Three copper straps run beneath our 600 V fused switch and stay live when it is off. Design the insulating floor that keeps fingers in the fuse bays off them.

Datum: x from the first contact row, y from the unit's centreline, z = 0 on the ledges that carry the floor.

- Rows at x = 0, 283 and 541. On each, a base 70 x 494 mm stands on the floor. M8 bolts pass through to the ledges at 14 mm either side of the row, y = ±232. The bases are open below, with live bolt ends inside.
- Barriers hook under the first base and leave 1.8 mm there for the floor.
- Straps: top face at z = -9.5, from y = -186 to 144.
- A screen at x = 504.5 drops two tabs, 24 x 2 mm, through the floor at y = -100 and 45. Fingers cannot pass it.
- Between the last two rows an arm swings through this level beyond y = -226.

Indoors, 40 °C. 500 a year.

One flat sheet can lie under all three bases, so the bases clamp it and it needs no fixings of its own. It also closes their open undersides, which puts insulation between the live bolt ends and the straps.

I chose vulcanised fibre: it insulates, is tough in thin sheet, and cuts on a steel-rule die, which is a cheap tool for 500 a year. At 1.5 mm it fits the 1.8 mm that the barrier hooks leave.

Under each base the sheet is the full 70 x 494 mm, so the base stands flat. Between the rows it narrows to 430 mm. That still reaches 29 mm past the outermost strap edge and stays 11 mm clear of the swinging arm.

Twelve 10 mm holes give the M8 bolts 1 mm a side. Two windows, 24.6 x 3 mm, take the screen's tabs and hold its foot in place.

The part in build123d (millimetres):

```python
"""Base liner. Lies under all three bases, and keeps hands off the straps, which stay live.
The first contact row is at x = -178 here, not at 0; y and z are as in the brief."""

from build123d import *

AXIS_X = 226
POLE_PITCH = 140
BARRIER_YS = [i * POLE_PITCH for i in (-1.5, -0.5, 0.5, 1.5)]
BASE_W = 70
BASE_L = 494
LINER_T = 1.5
LEDGE_Y = 232
BOLT_XS = (-14, 14)
FUSE_L = 340
FUSE_BLADE_L = 57
JAW_X, HINGE_PAD_X = AXIS_X + 137, 105
LOAD_X = HINGE_PAD_X - FUSE_L + FUSE_BLADE_L
BASE_XS = (LOAD_X, HINGE_PAD_X, JAW_X)
SHIELD_T = 2
APRON_X, APRON_TABS, TAB_W = JAW_X - BASE_W / 2 - 0.5 - SHIELD_T, (-180, -100, 45, 185), 24
CUT = Mode.SUBTRACT


def holes(d, points):
    with Locations(*points):
        Circle(d / 2, mode=CUT)


def window(at, length, width, radius=0.5):
    with Locations(at):
        RectangleRounded(length, width, radius, mode=CUT)


def ledge_holes():
    return [(x, k * LEDGE_Y) for x in BOLT_XS for k in (-1, 1)]


def apron_windows(ys):
    for y in ys:
        window((APRON_X + SHIELD_T / 2, y), SHIELD_T + 1, TAB_W + 0.6)


with BuildPart() as liner:
    with BuildSketch():
        with Locations(((LOAD_X + JAW_X) / 2, 0)):
            Rectangle(JAW_X - LOAD_X, 2 * BARRIER_YS[-1] + 10)
        with Locations(*[(x, 0) for x in BASE_XS]):
            RectangleRounded(BASE_W, BASE_L, 5)
            holes(10, ledge_holes())
        apron_windows(APRON_TABS[1:3])
    extrude(amount=LINER_T)

result = liner.part
```
